- What it does: closes the gap directly behind a robot's safety scanner, between the two curved back walls of the scanner's slot, and joins those walls into one unit.
- Datum: the drive axle for x (forward), the centreline for y, the slot's mid-height for z.
- The slot is 70 mm high, between an aluminium ceiling and a thin floor cover.
- The scanner's rear face is at x = 381. It is 60 mm wide, its axis is at x = 411, and it must see 240°.
- The curved walls are of 1 mm steel. Each ends in a cut at y = 34.2 left and right, and the rearmost point of that cut is at x = 344.
- No load but wiping; its edges can be reached with a finger.
- 200 are needed a year.

Three faces are needed: one behind the scanner and one against each curved wall. A strip of 1 mm DC01 with two bends gives all three, and its metal and thickness match the walls it is welded to.

The front face is at x = 378, 3 mm behind the scanner. The piece is 68 mm wide, so its flanks lie 0.2 mm from the walls' cut ends, close enough to weld. They run back to x = 341, 3 mm past the rearmost point of the cut, so most of the edge has metal beside it; only close to ceiling and floor does the cut run on ahead of the bends. From the scanner's axis the front corners lie about 134° off straight ahead, outside the 120° that it needs on each side.

The height of 69.7 mm leaves 0.15 mm above and below. Bends have 3 mm inside radius. The blank is laser cut, bent and tumbled to take off sharp edges, then powder coated after welding.

CAD program (CadQuery, mm):

```python
"""Slot nose."""

import cadquery as cq

BOND = 0.15  # bond line between a cover and what is glued to it
SLOT_Z = (160, 230)
COVE_NOSE = (378, 345, 34)  # back wall of the slot: x of its nose, x of its shoulder, half width of the nose
COVE_R = (SLOT_Z[1] - SLOT_Z[0]) / 2 - BOND
COVE_T = 1


def block(start, end, half, radius):
    """A block from x = start to x = end, with its upright edges at the end rounded."""
    return (
        cq.Workplane("XY", origin=(start, 0, 0))
        .box(end - start, 2 * half, 2 * COVE_R, centered=(False, True, True))
        .edges("|Z and >X")
        .fillet(radius)
    )


tip, shoulder, half = COVE_NOSE

result = block(shoulder - 4, tip, half, 3 + COVE_T).cut(block(shoulder - 4, tip - COVE_T, half - COVE_T, 3))
```
